A robot's cabin stands on two side legs while its chassis drives out between them. This is the left one. x is outward from the cabin's axis, y backward, z upward.
- Floor plate above: underside z 292, M5 nuts at x 184, y -115, 0, 105.
- Feet, M6 studs: x 224, y -156 and 165, seat at z 38.
- Chassis guide on the inner face, x 210.5: screws at z 205, y -100, 10, 110.
- Covers outside, from x 213, 3.5 mm screws at (y, z): (-110, 100), (-110, 165), (125, 100), (125, 225), (-35, 60), (85, 60).
- Cross bar, M4: y -112, z 64 and 86.
- A scanner looks through at z 275, y -70 to 90, and again from y 122 backward.
- A door drive hangs under the floor plate in front: back to y -151, down to z 257.
- Skin inside: x 233; at y -166 and 174 only 229.9.
- Load: 40 kg, at worst on two feet. 2,000 a year.

The guide bears at x 210.5 and the covers at 213, which leaves 2.5 mm: a sheet web of just that thickness. Folded 5052 does the rest. The top turns inward under the floor plate for its three screws, and the bottom turns outward to x 231 over the feet.

The foot flange is the weak place. One foot may carry 196 N, 11 mm from the web, and a strip about 25 wide works there: 2,160 N mm / 26 mm³ = 83 MPa, well under the sheet's yield of about 190. The flange's ends are cut at an angle to clear the rounded skin.

A window from z 250 to 280 lets the scanner see out. The upper corners are cut away, in front of y -132 for the door drive and behind y 122 for the scanner. Two larger windows, 85 x 103 and 82 x 103, save weight between the screw rows. Every hole is cut in the flat, so the leg needs only the laser and two bends.

The part in FreeCAD (millimetres):

```python
"""Left leg. The right one is drawn first, with x outward as in the brief, and then mirrored to negative x."""

import math
import FreeCAD as App
import Part
from FreeCAD import Vector

PASS_D = 3.9
FENDER_Y = -75
COVER_FRONT = -132
CLEAR = {3: 3.4, 4: 4.5, 5: 5.5, 6: 6.6, 8: 9.0, 10: 11.0}
FLOOR_Z = 292
LEG_X, LEG_T, LEG_Z, LEG_FRONT, LEG_BACK = 210.5, 2.5, 38, -166, 174
LEG_BOSSES = [(-110, 100), (-110, 165), (125, 100), (125, 225)]
SILL_BOSSES = [(y, 60) for y in (-35, 85)]
LEG_SCREWS = [(184, y) for y in (-115, 0, 105)]
FEET = [(224, y) for y in (LEG_FRONT + 10, LEG_BACK - 9)]
RUB_Z = 205
RUB_SCREW_YS = (-100, 10, 110)
TOE_Z = 75
TOE_SCREW_Y = -112
TOE_SCREWS = [(TOE_SCREW_Y, TOE_Z + v) for v in (-11, 11)]
WAYS = {"X": Vector(1, 0, 0), "Y": Vector(0, 1, 0), "Z": Vector(0, 0, 1)}


def across(axis, at, u, v):
    """A point in the plane square to an axis: (y, z) across X, (x, z) across Y, (x, y) across Z."""
    return {"X": Vector(at, u, v), "Y": Vector(u, at, v), "Z": Vector(u, v, at)}[axis]


def outline(corners, axis, at):
    """A face through corners (u, v, radius), square to an axis."""
    points = [across(axis, at, c[0], c[1]) for c in corners]
    turns = []
    for k, p in enumerate(points):
        a = (p - points[k - 1]).normalize()
        b = (points[(k + 1) % len(points)] - p).normalize()
        r = corners[k][2] if len(corners[k]) > 2 else 0
        if r:
            turn = a.getAngle(b)
            lead = r * math.tan(turn / 2)
            middle = p + (b - a).normalize() * (r / math.cos(turn / 2) - r)
            turns.append((p - a * lead, middle, p + b * lead))
        else:
            turns.append((p, None, p))
    edges = []
    for (start, middle, end), after in zip(turns, turns[1:] + turns[:1]):
        if middle is not None:
            edges.append(Part.Arc(start, middle, end).toShape())
        if (after[0] - end).Length > 1e-6:
            edges.append(Part.LineSegment(end, after[0]).toShape())
    return Part.Face(Part.Wire(edges))


def box(u0, u1, v0, v1, r=0):
    return [(u0, v0, r), (u1, v0, r), (u1, v1, r), (u0, v1, r)]


def prism(corners, axis, start, end):
    """An outline drawn along an axis from start to end."""
    return outline(corners, axis, start).extrude(WAYS[axis] * (end - start))


def drills(spots, d, axis, start, end):
    """Round holes along an axis, at spots in the plane across it."""
    return [Part.makeCylinder(d / 2, end - start, across(axis, start, u, v), WAYS[axis]) for u, v in spots]


RUB_SCREWS = [(y, RUB_Z) for y in RUB_SCREW_YS]


def make_right_leg():
    front, back = LEG_FRONT, LEG_BACK
    inner, outer = LEG_T, 2 * LEG_T  # bend radii
    section = [
        (174, FLOOR_Z),
        (LEG_X + LEG_T, FLOOR_Z, outer),
        (LEG_X + LEG_T, LEG_Z + LEG_T, inner),
        (231, LEG_Z + LEG_T),
        (231, LEG_Z),
        (LEG_X, LEG_Z, outer),
        (LEG_X, FLOOR_Z - LEG_T, inner),
        (174, FLOOR_Z - LEG_T),
    ]
    leg = prism(section, "Y", front, back)
    cuts = [
        prism([(122, 300), (122, 255, 4), (back + 1, 222), (back + 1, 300)], "X", 100, 240),
        prism([(front - 1, 300), (front - 1, 98), (COVER_FRONT, 150, 20), (COVER_FRONT, 300)], "X", 100, 240),
    ]
    cuts += [prism([(229, end), (240, end), (240, end + run), (231.5, end + run)], "Z", 30, 50) for end, run in ((front - 1, 25), (back + 1, -25))]
    cuts += [prism(c, "X", 205, 220) for c in (box(FENDER_Y, 92, 250, 280, 6), box(-85, 0, 85, 188, 20), box(20, 102, 85, 188, 20))]
    cuts += drills(LEG_BOSSES + SILL_BOSSES + RUB_SCREWS, PASS_D, "X", 205, 220) + drills(TOE_SCREWS, CLEAR[4], "X", 205, 220)
    cuts += drills(LEG_SCREWS, CLEAR[5], "Z", 280, 300) + drills(FEET, CLEAR[6], "Z", 30, 45)
    return leg.cut(cuts).removeSplitter()


shape = make_right_leg()

result = shape.mirror(Vector(0, 0, 0), Vector(1, 0, 0))
Part.show(result)
```
